Each track of a small toy vehicle has its own motor, which drives a crown wheel at right angles. This gear sits on the motor's shaft.

- Reduction 3 to 1, to a crown wheel of 30 teeth, module 0.5, 20 degree pressure angle.
- Datum: the motor's face. The wheel's teeth lie 4.5 to 5.6 mm from it. Their tips are 2.15 mm and their roots 3.25 mm from the shaft's axis.
- The shaft is 2.0 mm wide and 9 mm long, with a knurl 2.04 mm wide from 4.0 to 7.0 mm. A bearing boss on the motor is 1.6 mm high.
- Peak torque 2.3 N mm, at up to 13,000 rpm, in both directions.
- It must not slip on the shaft.
- Greased, in a closed case. 120,000 a year.

Thirty teeth at 3 to 1 leave ten for this gear. So few teeth are weak at the root, so the profile is shifted outward by 0.3 module. The tips then run at 3.13 mm and the roots at 2.03 mm, which leaves about 0.12 mm to the crown wheel's roots and tips.

At peak torque the teeth carry 2.3 / 2.5 = 0.9 N. Acetal takes that, runs quietly in grease and can be injection moulded to its final tooth form.

The bore is 1.96 mm, so it is 0.08 mm tight on the knurl, which bites in and stops slip. About 1 mm of wall remains under the tooth roots. A 0.4 mm cone at one end starts the press. The gear is 4.2 mm long and sits from 3.4 to 7.6 mm, clear of the motor's boss and past the crown teeth at both ends.

The part in FreeCAD (millimetres):

```python
"""Motor pinion. z = 0 is its coned end, which faces the motor, 3.4 mm from the motor's face; z points away from the motor."""

import math
import FreeCAD as App
import Part
from FreeCAD import Vector

STAGES = {  # each wheel with the pinion that drives it: module, the pinion's teeth, the wheel's teeth
    "output": (0.7, 10, 24),
    "third": (0.6, 10, 28),
    "second": (0.5, 11, 33),
    "crown": (0.5, 10, 30),
}
SHIFT, BACKLASH, PRESSURE = 0.3, 0.1, math.radians(20)
MOTOR_SHAFT_D = 2
PINION_L = 4.2


def tooth_angle(module, teeth, shift, radius):
    """Half the angle that an involute tooth takes at a radius."""
    pitch = module * teeth / 2
    thick = module * (math.pi / 2 + 2 * shift * math.tan(PRESSURE)) - BACKLASH / 2
    roll = math.acos(min(pitch * math.cos(PRESSURE) / radius, 1))
    return thick / 2 / pitch + math.tan(PRESSURE) - PRESSURE - math.tan(roll) + roll


def involute(module, teeth, shift, phase):
    """A spur gear's outline with round roots; a tooth points along x, turned by phase pitches."""
    tip, foot, root = [module * (teeth / 2 + shift + rise) for rise in (0.95, -0.95, -1.25)]

    def point(radius, tooth, side=0):
        turn = 2 * math.pi * (tooth + phase) / teeth + side * tooth_angle(module, teeth, shift, radius)
        return Vector(radius * math.cos(turn), radius * math.sin(turn), 0)

    def flank(tooth, side):
        return Part.Arc(*[point(r, tooth, side) for r in (foot, tip - 0.8 * module, tip)]).toShape()

    edges = []
    for k in range(teeth):
        edges += [
            flank(k, -1),
            Part.LineSegment(point(tip, k, -1), point(tip, k, 1)).toShape(),
            flank(k, 1),
            Part.Arc(point(foot, k, 1), point(root, k + 0.5), point(foot, k + 1, -1)).toShape(),
        ]
    return Part.Face(Part.Wire(edges))


def pinion_teeth(stage, start, end):
    """The pinion that drives a stage's wheel, with a gap toward -x."""
    module, teeth, _ = STAGES[stage]
    outline = involute(module, teeth, SHIFT, (1 - teeth % 2) / 2)
    return outline.translated(Vector(0, 0, start)).extrude(Vector(0, 0, end - start))


bore = MOTOR_SHAFT_D / 2 - 0.02
pinion = pinion_teeth("crown", 0, PINION_L)
pinion = pinion.cut(Part.makeCone(bore + 0.2, bore, 0.4))
pinion = pinion.cut(Part.makeCylinder(bore, PINION_L - 0.4, Vector(0, 0, 0.4)))

result = pinion
Part.show(result)
```
